The gas nozzle of a direct-fired heater turns propane at 0.7 bar into a jet that feeds the flame.

- Heat: at least 15 kW gross, and repeatable from piece to piece, as nobody adjusts it later.
- Mount: a 1.2 mm steel bracket with an 8.4 mm hole on the burner's axis. A lock washer 0.8 mm thick and an M8 x 1 nut 6.8 mm high go on the flame side.
- The flame holder plate lies 16 mm ahead of the bracket's rear face. The jet must start at least 5 mm short of it, to draw in air.
- Supply: a 6 mm copper tube from the rear, on the same axis, with olive and male nut M10 x 1 in a port to DIN 3854. The tube's end goes 14 mm into the port.
- The union is tightened by hand, so the nozzle must be held against a spanner.
- 50,000 a year.

The jet's bore sets the heat. At 1.05 mm it passes about 1.23 kg/h, and 1.23 × 50 MJ/kg ÷ 3,600 = 17.1 kW. Tolerance H9 allows 0.025 mm more, which is 5% in area.

It is turned from 14 mm hexagon bar in brass C360. The hexagon takes the spanner and leaves 2 mm of wall at the flats round the M10 port. It is 16 mm long, enough for the 14 mm socket.

The M8 x 1 stud is 10 mm long: bracket, washer and nut need 8.8 mm. Its tip then stands 6 mm short of the flame holder. The thread runs up to the shoulder without a relief groove, which would thin the neck.

A 3 mm bore leads the gas forward, and leaves the jet itself only about 2.4 mm long, short enough to drill cleanly. Stud and jet are cut in one chucking, so they share an axis. After parting off, the port is bored from the other end.

The model, in FreeCAD:

```python
"""Nozzle."""

import FreeCAD as App
import Part
from FreeCAD import Vector
from math import cos, radians, sin, tan

HEX_CHAMFER = 0.4
JET_D, NOZZLE_AF, NOZZLE_HEX, NOZZLE_BORE = 1.05, 14, 16, (3, 23)  # the jet passes 1.23 kg/h
PORT_D, PORT_THREAD, PORT_L, MOUTH_D, SOCKET = 10, 7, 9, 7.5, (6.2, 14)
PROBE_D = 8
NOZZLE_L = 10
CONE, TAPER = tan(radians(31)), tan(radians(78))  # depth over radius of a drill's point and of an olive's cone
OLIVE_CONE = [(MOUTH_D, 0), (SOCKET[0], (SOCKET[0] - MOUTH_D) / 2 * TAPER)]


def turned(profile):
    """Revolves the points (diameter, z) about z."""
    points = [(0, profile[0][1]), *[(d / 2, z) for d, z in profile if d], (0, profile[-1][1])]
    wire = Part.makePolygon([Vector(r, 0, z) for r, z in points + points[:1]])
    return Part.Face(wire).revolve(Vector(0, 0, 0), Vector(0, 0, 1), 360)


def hexagon(af, height):
    """A hexagon with chamfered corners."""
    chamfered = turned([
        (af - 1, 0),
        (af + 4, 2.5 * HEX_CHAMFER),
        (af + 4, height - 2.5 * HEX_CHAMFER),
        (af - 1, height),
    ])
    r = af / 2 / cos(radians(30))
    corners = [Vector(r * cos(radians(a)), r * sin(radians(a)), 0) for a in range(0, 360, 60)]
    prism = Part.Face(Part.makePolygon(corners + corners[:1])).extrude(Vector(0, 0, height))
    return prism.common(chamfered)


def port(bore, depth):
    """DIN 3854 for 6 mm tube: the thread, the olive's cone and the socket for the tube's end."""
    return turned([
        (PORT_D, 0),
        (PORT_D, -PORT_THREAD),
        (PORT_D - 1, -PORT_THREAD),
        (PORT_D - 1, -PORT_L),
        *[(d, z - PORT_L) for d, z in OLIVE_CONE],
        (SOCKET[0], -SOCKET[1]),
        (bore, -SOCKET[1]),
        (bore, -depth),
        (0, -depth - bore / 2 * CONE),
    ])


def stud(d, length):
    """A fine thread, from its tip to a shoulder at z = 0."""
    return turned([(d - 1.4, -length), (d, 0.7 - length), (d, 0)])


jet = Part.makeCylinder(JET_D / 2, NOZZLE_L + 2, Vector(0, 0, -NOZZLE_L))

result = (
    hexagon(NOZZLE_AF, NOZZLE_HEX)
    .fuse(stud(PROBE_D, NOZZLE_L))
    .cut(port(*NOZZLE_BORE).translated(Vector(0, 0, NOZZLE_HEX)))
    .cut(jet)
    .removeSplitter()
)
Part.show(result)
```
